This spool raises and lowers a forklift's forks. Positions in mm run from the valve's front face toward the lever link.

- Honed bore, 16 diameter, 140 long, with 8 wide openings at 18 and 122 (tank), 32 (lift port), 46 (feed), 63 and 77 (open centre).
- Stroke 6 each way. Pushed in, it feeds the port from 1.5 on and shuts the centre gradually. Pulled out, it lowers with the centre open, at no more than 90 L/min from 100 bar.
- O-rings seal at 2 to 5 and 135 to 138; a wiper ends at 146.
- An M6 screw for the centring spring enters the front end, at -6.3.
- Link: fork for a 9 mm tongue, 6 mm pin at 193, up to 1,000 N.
- Switch rollers: one of 11 mm at 170 moves 0.8 before the port is fed, and stays still in lowering. One of 5 mm at 174 signals lowering.
- Oil at 0 to 80 °C; 3,000 a year.

Lowering speed is set by the spool itself. Its tank neck ends at 20 mm, so at full stroke it reaches 26 and stays 2 mm short of the lift port. All the oil leaves through two milled notches of 6.8 mm² each: 0.6 × 13.6 mm² × 152 m/s is 74 L/min at 100 bar. The centre neck starts early, at 58, and so stays open meanwhile.

For raising, notches open the port at 1.5 mm and the full neck follows at 3.5. The centre's land shuts at 2.5 and its notches at 5, so speed builds up gradually.

The necks are 10 mm thick. The ring round them passes 60 L/min at 8.2 m/s, and 1,000 N puts 13 MPa into them.

A 12 mm waist works the rollers. It begins 13 mm beyond the wiper, so the 6 mm stroke never brings it there.

I turn the spool from 16MnCr5, mill notches and tongue, then case harden it and grind it to 15.98 mm. Narrow grooves even out the oil pressure round the lands, against sticking.

The part in build123d (millimetres):

```python
"""Lift spool."""

from math import radians, tan
from build123d import *

LENGTH = 140
MID = LENGTH / 2
T1, A, P1, C1, C2, P2, B, T2 = GALLERIES = [MID + y for y in (-52, -38, -24, -7, 7, 24, 38, 52)]
BORE, SPOOL_D, NECK_D, CAM_D, STROKE = 16, 15.98, 10, 12, 6
NECKS = [(13, 24.5), (39.5, 51), (64.5, 75.5), (89, 100.5), (115.5, 127)]
NOTCHES = [A - 8, A + 8, *NECKS[2], B - 8, B + 8]  # the centres of their round ends
TANK_NECK = (13, 20)  # never reaches port A: the forks sink through two notches, at 75 L/min at 100 bar
LIFT_NECKS = [TANK_NECK, NECKS[1], (58, NECKS[2][1])]  # the centre stays open while lowering
BALANCE_AT, BALANCE_W, BALANCE_D = (29.5, 34, 54, 80, 85, 105.5, 110), 0.7, 15
NOTCH_D, NOTCH_FLOOR = 5, 6.5
ROLLER_Y, TILT_ROLLERS, RAMP, ROLLER_LEAD = 170, (181, 199), 3.5, 1
LIFT_WAIST = (ROLLER_Y - 5 - STROKE, ROLLER_Y + 5)  # only raising presses the pump's switch
TONGUE_T = 9
TONGUE_L = 18
EYE_BACK = 9
PIN_D = 6
SPOOLS = {  # necks, notches, cam waist, tip
    "Lift spool": (LIFT_NECKS, [*NOTCHES[:2], NOTCHES[3]], LIFT_WAIST, 202),
    "Tilt spool": ([TANK_NECK, *NECKS[1:]], NOTCHES[1:], (TILT_ROLLERS[0] - ROLLER_LEAD, TILT_ROLLERS[1] + ROLLER_LEAD), 233),
    "Attachment spool": (NECKS, NOTCHES, (ROLLER_Y - 5, ROLLER_Y + 5), 202)}
PACK = 23
SEAT_FLOOR = 2
SEAT_L = (PACK - STROKE) / 2
SUNK = 0.2  # the centring spring's inner seat starts this far inside the valve's front face
TAIL = SUNK + SEAT_FLOOR - SEAT_L
WAYS = {"+X": (1, 0, 0), "-X": (-1, 0, 0), "+Y": (0, 1, 0), "-Y": (0, -1, 0), "+Z": (0, 0, 1), "-Z": (0, 0, -1)}
POINT = tan(radians(20))
SPOOL_THREAD = [("tap", 6, 13, 1), ("drill", 5, 16)]


def turned(outline, grooves=()):
    """A solid of revolution about Z, closed to the axis at both ends of its outline."""
    with BuildPart() as piece:
        with BuildSketch(Plane.XZ):
            Polygon(*dict.fromkeys([(0, outline[0][1]), *outline, (0, outline[-1][1])]), align=None)
            for start, end, root in grooves:
                with Locations((root / 2, start)):
                    Rectangle(root, end - start, align=Align.MIN, mode=Mode.SUBTRACT)
        revolve(axis=Axis.Z)
    return piece.part


def on(face, at, out=0):
    """A place on a face, with z pointing out of it and, on upright faces, y up."""
    across = {"+X": "+Y", "-X": "-Y", "+Y": "-X"}.get(face, "+X")
    return Plane(at, WAYS[across], WAYS[face]).offset(out).location


def hole(steps):
    outline, depth = [], 0
    for (how, d, end, *more), (_, below, *_) in zip(steps, [*steps[1:], ("", 0)]):
        outline += [(d / 2, -depth), (d / 2, -end)]
        depth = end + (d - below) / 2 * (1 / tan(radians(more[0] / 2)) if how == "lead" else POINT * (how == "drill"))
    return turned([*outline, (0, -depth)][::-1])


def drill(holes):
    """Cuts stepped holes into the piece that is being built."""
    add([on(face, at) * hole(steps) for face, at, steps in holes], mode=Mode.SUBTRACT)


def spool_outline(name):
    _, _, (start, end), tip = SPOOLS[name]
    r, waist = SPOOL_D / 2, CAM_D / 2
    return [(r - 0.6, TAIL), (r, TAIL + 1.5), (r, start), (waist, start + RAMP), (waist, end - RAMP), (r, end),
            (r, tip - 2), (r - 2, tip)]


def spool_grooves(name):
    return [*[(*neck, NECK_D) for neck in SPOOLS[name][0]], *[(z, z + BALANCE_W, BALANCE_D) for z in BALANCE_AT]]


def spool_notches(name):
    """Each runs from the middle of the nearest neck to the centre of its round end."""
    middles = [sum(neck) / 2 for neck in SPOOLS[name][0]]
    return [(min(middles, key=lambda middle: abs(middle - z)), z) for z in SPOOLS[name][1]]


def spool(name, *holes):
    tip = SPOOLS[name][3]
    with BuildPart() as piece:  # turned lands and cam, then the eye's flats and the metering notches on both sides
        add(turned(spool_outline(name), spool_grooves(name)))
        for side in (-1, 1):
            with BuildSketch(Plane.YZ.offset(side * TONGUE_T / 2)):
                with Locations((0, tip)):
                    Rectangle(BORE, 2 * TONGUE_L)
            with BuildSketch(Plane.YZ.offset(side * NOTCH_FLOOR)):
                for start, end in spool_notches(name):
                    SlotCenterPoint((0, (start + end) / 2), (0, end), NOTCH_D)
            extrude(amount=side * BORE, mode=Mode.SUBTRACT)
        drill([("-Z", (0, 0, TAIL), SPOOL_THREAD), ("+X", (TONGUE_T / 2, 0, tip - EYE_BACK), [("drill", PIN_D + 0.2, 10)]), *holes])
    return piece.part


result = spool('Lift spool')
```
